The last pinion of a strong small servo drives the output wheel: 42 teeth, module 0.4, 20°, no profile shift, 11.5 mm away and 3.3 to 8.5 mm above the deck. At a ratio of 2.8, stall puts 333 N on the teeth. The pinion turns in grease on a fixed hardened pin, 2.015 mm across up to 10.3 mm, with another gear ending at 3.45 mm below it and a bush face at 10.7 mm above. A driving wheel sits on the same axis, with a web from 8.8 to 10.6 mm, and brings in 1.06 N·m plus a side force of 141 N.

At 333 N over 5 mm of shared face, with a form factor of 0.35, a tooth root sees about 480 MPa. That calls for hardened steel, so I hob this from 16MnCr5 and harden it.

The ratio sets 15 teeth. Standard centres would be 11.4 mm, and a +0.26 shift opens them to the required 11.5 mm.

The pinion is 7.1 mm long, from 3.5 to 10.6 mm, and uses nearly all the height. The long bore matters: 333 and 141 N on about 6.8 mm of the pin's full diameter make 35 MPa. It is lapped to 2.03 mm, 0.015 mm over the pin.

The driving wheel goes on at the top. There the teeth are turned down to 6.1 mm over 1.8 mm, with a 0.3 mm lead-in, and lock into a toothed hole in the web. The full teeth below form the shoulder it seats on.

The model, in CadQuery:

```python
"""Pinion 3, the last one; z = 0 is its lower end, 3.5 mm above the deck, and the driving wheel goes on at the top."""

from math import acos, cos, degrees, pi, radians, sin, tan
import cadquery as cq

DECK_Z = 25.2
FIT = 0.05
LEAD_IN = 0.3
PIN_PLAY = 0.015
PIN_PRESS = 0.015
BUSH_BORE = 2
FLANGE_T = 0.3
CENTRE_PIN_D = BUSH_BORE + PIN_PRESS
CENTRE_BORE = CENTRE_PIN_D + PIN_PLAY


class Gear:
    def __init__(self, module, teeth, shift=0):
        self.module, self.teeth, self.shift = module, teeth, shift


PINION_3 = Gear(0.4, 15, 0.26)
PRESSURE_ANGLE, BACKLASH = 20, 0.012
PINION_1_L = 3.1
WHEEL_3_Z = 34
WEB_T = 1.8
LARGE_STUB_D = 6.1
GEAR_1_Z = DECK_Z + FLANGE_T + FIT
PINION_3_Z = GEAR_1_Z + PINION_1_L + FIT
PINION_3_L = WHEEL_3_Z + WEB_T - PINION_3_Z


def polar(r, angle):
    return r * cos(radians(angle)), r * sin(radians(angle))


def tip_d(gear):
    return gear.module * (gear.teeth + 2 + 2 * gear.shift)


def root_d(gear):
    return gear.module * (gear.teeth - 2.5 + 2 * gear.shift)


def base_d(gear):
    return gear.module * gear.teeth * cos(radians(PRESSURE_ANGLE))


def half_tooth(gear, d):
    """Half the angle of an involute tooth on the circle d."""
    pressure, roll = radians(PRESSURE_ANGLE), acos(min(base_d(gear) / d, 1))
    thickness = gear.module * (pi / 2 + 2 * gear.shift * tan(pressure)) - BACKLASH
    return degrees(thickness / (gear.module * gear.teeth) + tan(pressure) - pressure - tan(roll) + roll)


def teeth(gear):
    """The outline of a spur gear, with a tooth on +x."""
    root, tip, pitch = root_d(gear), tip_d(gear), 360 / gear.teeth
    foot = base_d(gear)
    flank = [(d / 2, half_tooth(gear, d)) for d in (foot, (2 * foot + tip) / 3, tip)]
    foot_angle = flank[0][1]
    outline = cq.Workplane("XY").moveTo(*polar(root / 2, -foot_angle))
    for k in range(gear.teeth):
        rising, falling = ([polar(r, k * pitch + side * a) for r, a in flank] for side in (-1, 1))
        if k > 0:
            outline = outline.lineTo(*polar(root / 2, k * pitch - foot_angle))
        outline = (
            outline.lineTo(*rising[0])
            .threePointArc(rising[1], rising[2])
            .lineTo(*falling[2])
            .threePointArc(falling[1], falling[0])
            .lineTo(*polar(root / 2, k * pitch + foot_angle))
        )
    return outline.close()


gear = PINION_3
length = PINION_3_L
bore = CENTRE_BORE
mouth = FIT
stub_d = LARGE_STUB_D
stub_l = WEB_T

stub_cut = (
    cq.Workplane("XZ", origin=(0, 0, length))
    .polyline([
        (stub_d / 2 - LEAD_IN, 0),
        (stub_d / 2, -LEAD_IN),
        (stub_d / 2, -stub_l),
        (tip_d(gear), -stub_l),
        (tip_d(gear), 0),
    ])
    .close()
    .revolve(360, (0, 0, 0), (0, 1, 0))
)

result = (
    teeth(gear)
    .extrude(length)
    .cut(stub_cut)
    .faces(">Z")
    .workplane(origin=(0, 0, length))
    .cskHole(bore, bore + 2 * mouth, 90)
)
```
